Sixty of these a year hold the two plates of a wheelchair's belt drives apart, three to a drive. Measured from the outer face of the inner plate, which is 8 mm thick, the outer plate begins at 31 mm and is 10 mm thick; both have 9 mm holes at two of the three places, which must locate the plates on each other, and 9.4 mm holes at the third. The outer plate must come off for a new belt while the piece stays on the inner one, a guard leaves a 16.6 mm opening round it, and the wheel can load the front one with 460 N across its axis, on dry floors.

The plates need a distance and a location, so I turn both in one piece from 6061 bar. A body 16 mm in diameter and 31 mm long sets the gap with its two shoulders. A spigot at each end, 8.97 mm in diameter and 4 mm long, slides into the 9 mm holes and stays well inside either plate.

The outer plate has to come off alone, so one long bolt through everything won't do. Each end has its own M6 thread, 15 mm deep, and a 5 mm drill right through serves both.

For strength I take the worst case, in which only one end holds: 460 N × 31 mm = 14.3 N m. The 16 mm body with its 6 mm thread has a section modulus of about 394 mm³, which gives 36 MPa.

CAD program (CadQuery, mm):

```python
"""Plate spacer."""

import cadquery as cq

PITCH = {3: 0.5, 4: 0.7, 5: 0.8, 6: 1, 8: 1.25}  # metric coarse threads
SLIP = 0.03  # comes off a spigot or shaft that slides into its bore
LEAD = 0.5  # lead-in chamfers
INNER_X, INNER_T = 86, 8
BAY_X = INNER_X + INNER_T  # the belt runs in the bay between the inner plate and the side plate
SIDE_X = 125
SPACER_D = 16
SPIGOT_D = 9
SPIGOT_L = 4
SPACER_THREAD = 15
SPACER_L = SIDE_X - BAY_X


def tap_drill(size):
    return round(size - PITCH[size] + 0.001, 1)


spigots = (
    cq.Workplane("XY", origin=(0, 0, -SPIGOT_L))
    .circle((SPIGOT_D - SLIP) / 2)
    .extrude(SPACER_L + 2 * SPIGOT_L)
    .faces("<Z or >Z")
    .chamfer(LEAD)
)

spacer = (
    cq.Workplane("XY")
    .circle(SPACER_D / 2)
    .extrude(SPACER_L)
    .faces("<Z or >Z")
    .chamfer(LEAD)
    .union(spigots)
)

spacer = (
    spacer
    .faces(">Z").workplane(origin=(0, 0, 0))
    .hole(tap_drill(6))
    .faces(">Z").workplane(origin=(0, 0, 0))
    .hole(6, SPACER_THREAD)  # M6
    .faces("<Z").workplane(origin=(0, 0, 0))
    .hole(6, SPACER_THREAD)  # M6
)

result = spacer
```
